Each end of a stator core needs a part that keeps the coils off the iron and guides them while a needle winds them. The core has a 70 mm bore and twelve teeth 9.5 mm wide; its slots run from 37.2 to 52.5 mm from the axis with 3.2 mm mouths, and three 3.4 mm holes lie on a 109 mm circle in line with teeth. The coils lie between 39 and 50.5 mm from the axis and build up to 7 mm high, links between them must run around outside, and creepage to the core is to be 4 mm; a 116 mm bore surrounds the part, a 69 mm rotor turns inside, 12 mm is free beyond the core's face, and the winding may reach 130 °C. Yearly need: 6,000.

The shape repeats the core's teeth and adds walls on one side only, so it moulds in a simple two-part tool that splits at the face on the core. Glass-filled PBT insulates and carries the wire's pull.

The base is 4 mm thick, which is the creepage asked for. Its slots match the core's, so the slot liners can run through to its outer face. The bore is 70.6 mm, just behind the core's own.

Walls rise 7.5 mm above the base, a little more than the coils. Inside, a 14 mm wide post on each tooth keeps wire away from the rotor. Outside, a fence from 107 to 110 mm in diameter holds the coils in and leaves a track behind it for the links, which pass through 10 mm gaps at the slots. Three tapered 3 mm pegs locate the part. The total height of 11.5 mm and the 115 mm outside fit the room.

CAD program (build123d, mm):

```python
"""End insulator."""

import math
from build123d import *

DRAFT = 1
CORE_DRAFT = 2.5
WALL = 4
STATOR_BORE = 70
SLOTS = 12
TOOTH_W = 9.5
SLOT_TOP = 37.2  # along the slot's middle, from the axis
SLOT_BOTTOM = 52.5
SLOT_MOUTH = 3.2
SLOT_R = 0.5
PEG_PCD = 109
PEG = (3, 3)
INSULATOR_T = 4  # also the creepage round the liner's ends
INSULATOR_D = 115
INSULATOR_H = 11.5
INSULATOR_FENCE = (107, 110)
FENCE_GAP = 10  # at each slot, where the links pass out
INSULATOR_POST = (36.5, 14)  # out from the axis, wide


def tan(degrees):
    return math.tan(math.radians(degrees))


def polar(r, degrees):
    return r * math.cos(math.radians(degrees)), r * math.sin(math.radians(degrees))


def circle_of(d, count, start=0):
    return [polar(d / 2, start + 360 * k / count) for k in range(count)]


PEGS = circle_of(PEG_PCD, 3, 60)
SLOT_ANGLE = 180 / SLOTS


def slot_side(x):
    """Half the width of a slot that lies about +x."""
    return x * tan(SLOT_ANGLE) - TOOTH_W / 2 / polar(1, SLOT_ANGLE)[0]


def both_sides(lower):
    return [*lower, *[(x, -y) for x, y in reversed(lower)]]


def slot_outline(bore):
    mouth = [(x, -SLOT_MOUTH / 2) for x in (bore / 2 - 2, SLOT_TOP)]
    with BuildSketch() as slot:
        Polygon(*both_sides([*mouth, *[(x, -slot_side(x)) for x in (SLOT_TOP, SLOT_BOTTOM)]]), align=None)
        fillet(slot.vertices(), SLOT_R)
    return slot.sketch


def slotted_ring(outside, bore):
    slot = slot_outline(bore)
    with BuildSketch() as sheet:
        Circle(outside / 2)
        Circle(bore / 2, mode=Mode.SUBTRACT)
        with PolarLocations(0, SLOTS, SLOT_ANGLE):
            add(slot, mode=Mode.SUBTRACT)
    return sheet.sketch


bore = STATOR_BORE + 0.6
with BuildPart() as insulator:
    extrude(slotted_ring(INSULATOR_D, bore), amount=INSULATOR_T)
    # a fence outside the coils, behind which their links lie, and a post on each tooth inside them
    with BuildSketch(Plane.XY.offset(INSULATOR_T)):
        Circle(INSULATOR_FENCE[1] / 2)
        Circle(INSULATOR_FENCE[0] / 2, mode=Mode.SUBTRACT)
        with PolarLocations(INSULATOR_FENCE[0] / 2, SLOTS, SLOT_ANGLE):
            Rectangle(FENCE_GAP, FENCE_GAP, mode=Mode.SUBTRACT)
    extrude(amount=INSULATOR_H - INSULATOR_T, taper=DRAFT)
    with BuildSketch(Plane.XY.offset(INSULATOR_T)):
        with PolarLocations(INSULATOR_POST[0], SLOTS):
            Rectangle(WALL, INSULATOR_POST[1], align=(Align.MAX, Align.CENTER))
        Circle(bore / 2, mode=Mode.SUBTRACT)
    extrude(amount=INSULATOR_H - INSULATOR_T, taper=DRAFT)
    with BuildSketch():
        with Locations(*PEGS):
            Circle(PEG[0] / 2)
    extrude(amount=-PEG[1], taper=CORE_DRAFT)

result = insulator.part
```
